Four of these hold the live anode of an ion pump away from its earthed brackets, two above it and two below. Each one both spaces and locates the anode.

Measure from the strap's outer face. The strap is 1.5 mm sheet with a 4.3 mm hole. Behind that hole two 17 mm tubes touch side by side, leaving a hollow. Facing it, 8 mm away, is the floor of a metal shield cup, 0.5 mm thick and backed by a 2 mm bracket, both with 4.3 mm holes in line with the strap's. The cup is 10 mm across inside and its rim rises 4 mm from the floor. Behind the bracket there is 1 mm of room to the vacuum wall.

The strap is at up to 7 kV. Keep the average field along the surface below 1 kV/mm. The anode weighs about 65 g and the pump may hang in any attitude. Titanium vapour drifts about in the ultra-high vacuum, and bakes reach 300 °C. We build 1,000 pumps a year, so 4,000 pieces.

An insulator that stands 300 °C and gives off almost no gas points to alumina, pressed and fired. At 4,000 a year a simple press tool suits it, and the shape has no threads, which would be weak and hard to press.

The body is 7 mm across and 8 mm long, so 7 kV spreads to 7 / 8 = 0.9 kV/mm along its surface. It leaves a 1.5 mm ring of space inside the shield cup. The cup shades the 4 mm nearest the bracket from titanium vapour, which would otherwise coat the whole length and short it.

A 4 mm spigot at each end drops into the 4.3 mm holes. The play accepts fired sizes without grinding. Each spigot is 2.5 mm long: it ends flush with the bracket's back at one end, and at the other stands 1 mm through the strap into the hollow between the tubes. Both ends are alike, so it fits either way round.

The load is small: even one spigot carrying the whole anode sees 0.64 / 12.6 = 0.05 MPa in shear.

CAD program (build123d, mm):

```python
"""Standoff."""

from build123d import *

STANDOFF_D = 7
STANDOFF_L = 8
SPIGOT_D = 4
SPIGOT_L = 2.5
UP = (Align.CENTER, Align.CENTER, Align.MIN)


def barrel(d, z0, z1, mode=Mode.ADD):
    """One diameter of a round piece."""
    with Locations((0, 0, z0)):
        Cylinder(d / 2, z1 - z0, align=UP, mode=mode)


with BuildPart() as p:
    barrel(STANDOFF_D, 0, STANDOFF_L)
    barrel(SPIGOT_D, -SPIGOT_L, STANDOFF_L + SPIGOT_L)
    chamfer(p.edges().filter_by(GeomType.CIRCLE).sort_by(Axis.Z)[::5], 0.3)

result = p.part
```
